Folding rotor blade for a beginner's quadcopter, one of two on a rotor that turns anticlockwise seen from above. Origin on the blade's pivot, at mid-height of its root; X along the blade, Z up; mm.

- Pivot: a peg 2.8 across, 6.3 from the rotor's axis, in a gap 2.7 high between two plates.
- The plates' stops need a neck with straight sides at y ±2.5, next to the root.
- Rotor thrust: 0.28 N in hover at about 6,500 rpm, about 0.5 N at 8,500.
- Room: no further out than x 53, and z ±5, because another arm folds over it.
- It will hit walls, furniture and fingers, and should bend and recover.
- Four per craft, 1,200,000 a year.

Crashes choose the material: polypropylene bends and springs back, and it is light. A blade comes to about 0.47 g. At 8,500 rpm it pulls with 0.47 g × 27 mm × (890 rad/s)² = 10 N. The root is 6.4 mm across and 2.4 mm high with a 3.0 mm bore, so the ring beside the peg carries that at about 1.2 MPa.

The blade ends at x 50.5, for a rotor 114 mm across, since a larger disc needs less power. Outer parts move faster, so the chord narrows from 15 mm near the root to 7 mm near the tip, and the pitch falls from about 19° to 10°. The section is cambered, with a round nose towards +Y, the way it turns.

The trailing edge is 0.4 mm, as thin as our moulding fills reliably. The mould parts along both edges, so two plates form the whole twist. The neck is 5 mm wide and 2.1 mm thick.

The model, in FreeCAD:

```python
"""Blade A."""

import FreeCAD as App
import Part
from FreeCAD import Vector

PEG_D = 2.8
ROOT_D = 6.4
ROOT_H = 2.4
NECK_HALF = 2.5
BLADE_EDGE = 0.4  # the trailing edge, as thin as PP fills; the mould parts there and on a narrower land of the round nose
BLADE_ROWS = (  # x, leading edge y and z, trailing edge y and z, thickness, camber, edge
    ((1.8, NECK_HALF, 0, -NECK_HALF, 0, 2.1, 0, 2.1), (4.8, NECK_HALF, 0, -NECK_HALF, 0, 2.1, 0, 2.1)),
    ((4.8, NECK_HALF, 0, -NECK_HALF, 0, 2.1, 0, 2.1), (8.8, 5, 1.1, -5.6, -1.6, 1.4, 0.35, 0.9), (12.8, 5.9, 1.8, -8.2, -3, 1.1, 0.7, BLADE_EDGE)),
    ((12.8, 5.9, 1.8, -8.2, -3, 1.1, 0.7, BLADE_EDGE), (25, 5.4, 1.7, -6.8, -1.8, 1, 0.5, BLADE_EDGE), (37, 4.6, 1.4, -5.3, -0.8, 0.9, 0.35, BLADE_EDGE), (49.5, 3.7, 1.2, -3.6, -0.1, 0.85, 0.2, BLADE_EDGE)),
    ((49.5, 3.7, 1.2, -3.6, -0.1, 0.85, 0.2, BLADE_EDGE), (50.5, 2.8, 1, -2.7, 0, 0.85, 0.15, BLADE_EDGE)),
)


def bezier(points):
    curve = Part.BezierCurve()
    curve.setPoles(points)
    return curve.toShape()


def blade_section(x, lead_y, lead_z, trail_y, trail_z, thick, camber, edge):
    """A cambered aerofoil, round at the nose and tapered to a thin trailing edge; without camber, the square neck."""
    if camber:
        stations, depths = (0, 0, 0.3, 0.9, 1), (edge / 2, 1.15 * thick, thick, 1.15 * thick, edge)
    else:
        stations, depths = (0, 0.25, 0.5, 0.75, 1), (thick,) * 5
    side = lambda way: [Vector(x, lead_y + u * (trail_y - lead_y), lead_z + u * (trail_z - lead_z) + rise * camber + way * t / 2) for u, rise, t in zip(stations, (0, 0, 2, 0.7, 0), depths)]
    back, face = side(1), side(-1)
    return Part.Wire([bezier(back), Part.makeLine(back[-1], face[-1]), bezier(face[::-1]), Part.makeLine(face[0], back[0])])


def make_blade_a():
    """Turns anticlockwise, seen from above."""
    lofts = [Part.makeLoft([blade_section(*row) for row in rows], True, len(rows) == 2, False, 8) for rows in BLADE_ROWS]
    root = Part.makeCylinder(ROOT_D / 2, ROOT_H, Vector(0, 0, -ROOT_H / 2))
    hole = Part.makeCylinder((PEG_D + 0.2) / 2, ROOT_H + 2, Vector(0, 0, -ROOT_H / 2 - 1))
    return root.fuse(lofts).cut(hole)


result = make_blade_a()
Part.show(result)
```
